At the tip of the arm, a welded tongue slides between two welded cheeks and is clamped on each side by four M16 screws. The weldments scatter, so we leave a nominal 1.5 mm gap on each side. Fill it, so that the screws don't bend the cheeks inward.

Screw centres, from the lowest one as datum: (0, 0), (36, 92), (56, 31) and (108, 62) mm. The cheek's edge comes no nearer than 20 mm to any centre, and the filler mustn't stick out past it. Each screw clamps with about 80 kN. The joint carries the whole head and is outdoors all year. Fitters slip the filler in before the screws go in. Two a machine, 20 a year.

The gap needs a flat packing piece that bears round every screw. Loose rings would do, but four of them are hard to hold in a narrow gap while the screws go in. One plate with all four holes stays together and can be held by its edge.

The outline is a band drawn tight round three of the screws, at 16 mm radius. The fourth lies almost on the line between two of them, so the same outline covers it. With 20 mm to the cheek's edge, 4 mm stays in hand. The holes are 17.5 mm, which lets the M16 screws find their threads.

Round one screw, a ring from 17.5 to 32 mm has 564 mm². At 80 kN that is 142 MPa, below the yield of S235. The sheet is 1.52 mm, laser-cut and zinc plated against rust in the joint. If a weldment comes out wider or narrower, the same outline is cut from another gauge.

The part in build123d (millimetres):

```python
"""Tip shim."""

import functools
import math
from build123d import *

def polar(r, angle, centre=(0, 0)):
    return centre[0] + r * math.cos(math.radians(angle)), centre[1] + r * math.sin(math.radians(angle))


def heading(a, b):
    return math.degrees(math.atan2(b[1] - a[1], b[0] - a[0]))


S235 = "mild steel S235"
SHIM = 1.52
ZINC = "zinc steel"
TIP_SCREWS = [(1114, 103), (1078, 11), (1134, 42), (1186, 73)]
PIECES = {}


def listed(title, entry):
    def register(make):
        make = functools.cache(make)
        make.title, PIECES[title] = title, entry
        return make
    return register


def made(title, material, finish, **more):
    return listed(title, {"folder": title.lower().replace(" ", "_").replace("-", "_"), "material": material, "finish": finish, **more})


def sized(points, d):
    return [(x, y, d) for x, y in points]


def upward(face):
    return face if face.normal_at().Z > 0 else -face


def disc(d, x=0, y=0):
    return Face(Wire.make_circle(d / 2, Plane((x, y, 0))))


def tangents(circles):
    """For circles (x, y, r) listed anticlockwise: the outward angle of the tangent that leaves each one."""
    return [heading(a, b) - math.degrees(math.acos((a[2] - b[2]) / math.dist(a[:2], b[:2]))) for a, b in zip(circles, [*circles[1:], circles[0]])]


def lobes(*circles):
    """The outline of a link or lever: a band drawn tight round circles (x, y, r), listed anticlockwise."""
    leaves, edges = tangents(circles), []
    for i, c in enumerate(circles):
        start, after = leaves[i - 1], circles[(i + 1) % len(circles)]
        turn = (leaves[i] - start) % 360
        edges += [Edge.make_three_point_arc(*(polar(c[2], start + turn * s, c) for s in (0, 0.5, 1))), Edge.make_line(polar(c[2], leaves[i], c), polar(after[2], leaves[i], after))]
    return upward(Face(Wire(edges)))


def pierced(shape, *holes):
    """A sketch of the shape less its holes: (x, y, diameter), or windows given as faces."""
    with BuildSketch(mode=Mode.PRIVATE) as sketch:
        add(shape)
        if holes:
            add([disc(h[2], h[0], h[1]) if isinstance(h, tuple) else h for h in holes], mode=Mode.SUBTRACT)
    return sketch.sketch


@made("Tip shim", S235, ZINC)
def make_tip_shim():
    """Drawn in the arm's coordinates: the lowest screw, the datum for the others, lies at (1078, 11)."""
    with BuildPart() as piece:
        extrude(pierced(lobes(*sized([TIP_SCREWS[k] for k in (0, 1, 3)], 16)), *sized(TIP_SCREWS, 17.5)), SHIM)
    return piece.part


result = make_tip_shim()
```
